- Carries a truck's control electronics on a steel bulkhead, and takes their heat.
- Datum: the middle of four M8 threads in the bulkhead, at 197 to each side and 326 up and down.
- Free field: 225 to each side, 355 up and down. The back lies flat on the bulkhead.
- Units, width x height, each on two M6 x 16 screws at opposite corners, upper left and lower right seen from the front, through ears 8 thick (pitch in brackets): computer 220 x 190 (196 x 170), safety controller 150 x 140 (126 x 120), radio 100 x 130 (76 x 110), precharge unit and contactor 80 x 130 each (56 x 110), fuse box 160 x 120 (136 x 100).
- Circuit board 160 x 100 x 1.6 on 10 mm spacers: six M3 x 20, at -74, 18 and 74 across (to the right, seen from the front), 44 up and down.
- The units weigh 5 kg; the computer gives off 25 W.
- Indoors, vibration; 30 a year.

All the units have to come off from the front, since the back is against steel. So the panel itself is tapped, and its thickness follows from the screws: M6 x 16 leaves 8 mm after the ear, and M3 x 20 leaves 8.4 after board and spacer. A 10 mm plate holds both without a tip touching the bulkhead.

Aluminium 5052 spreads the computer's heat and needs no paint. The plate is laser cut, 430 x 688 with 8 mm corners, which stays inside the free field by 10 mm or more.

The computer and radio sit at the top, the safety controller, precharge unit and contactor in the middle row, and the board and fuse box at the bottom. Four 9 mm holes take the M8 screws.

The model, in CadQuery:

```python
"""Control panel. The middle of its four M8 screws, the datum, lies at x = -415, y = 936; y is up.

The units stand on the face z = 0, and z = 10 lies on the bulkhead; seen from the front, x runs to the left.
"""

import cadquery as cq


def grid(xs, ys):
    return [(x, y) for x in xs for y in ys]


CLEAR = {3: 3.4, 4: 4.5, 5: 5.5, 6: 6.6, 8: 9, 10: 11, 12: 13.5, 16: 17.5, 20: 22}  # clearance holes
PANEL_T = 10
PANEL_Y0 = 200
PANEL_Y1 = 630
PANEL_Z0 = 592
PANEL_Z1 = 1280
PANEL_BOLTS = grid((PANEL_Y0 + 18, PANEL_Y1 - 18), (PANEL_Z0 + 18, PANEL_Z1 - 18))
CONTROL_UNITS = {"Navigation computer": (-500, 1140, 220, 190, 70), "Radio": (-280, 1150, 100, 130, 40), "Safety controller": (-510, 920, 150, 140, 90), "Precharge unit": (-388, 930, 80, 130, 60),
                 "Control fuses": (-300, 730, 160, 120, 45), "Charge contactor": (-300, 930, 80, 130, 80)}
BOARD_AT = (-500, 720)
BOARD_HOLES = grid((-74, 18, 74), (-44, 44))


def unit_screws(y, z, width, height, depth):
    return [(y + s * (width / 2 - 12), z + s * (height / 2 - 10)) for s in (-1, 1)]


plate = (
    cq.Workplane("XY")
    .box(PANEL_Y1 - PANEL_Y0, PANEL_Z1 - PANEL_Z0, PANEL_T, centered=False)
    .translate((-PANEL_Y1, PANEL_Z0, 0))
    .edges("|Z")
    .fillet(8)
)

holes = (
    cq.Workplane("XY")
    .pushPoints([(-y, z) for y, z in PANEL_BOLTS])
    .circle(CLEAR[8] / 2)
    .extrude(PANEL_T)
    .pushPoints([spot for unit in CONTROL_UNITS.values() for spot in unit_screws(*unit)])
    .circle(6 / 2)
    .extrude(PANEL_T)
    .pushPoints([(BOARD_AT[0] - y, BOARD_AT[1] + z) for y, z in BOARD_HOLES])
    .circle(3 / 2)
    .extrude(PANEL_T)
)

result = plate.cut(holes)
```
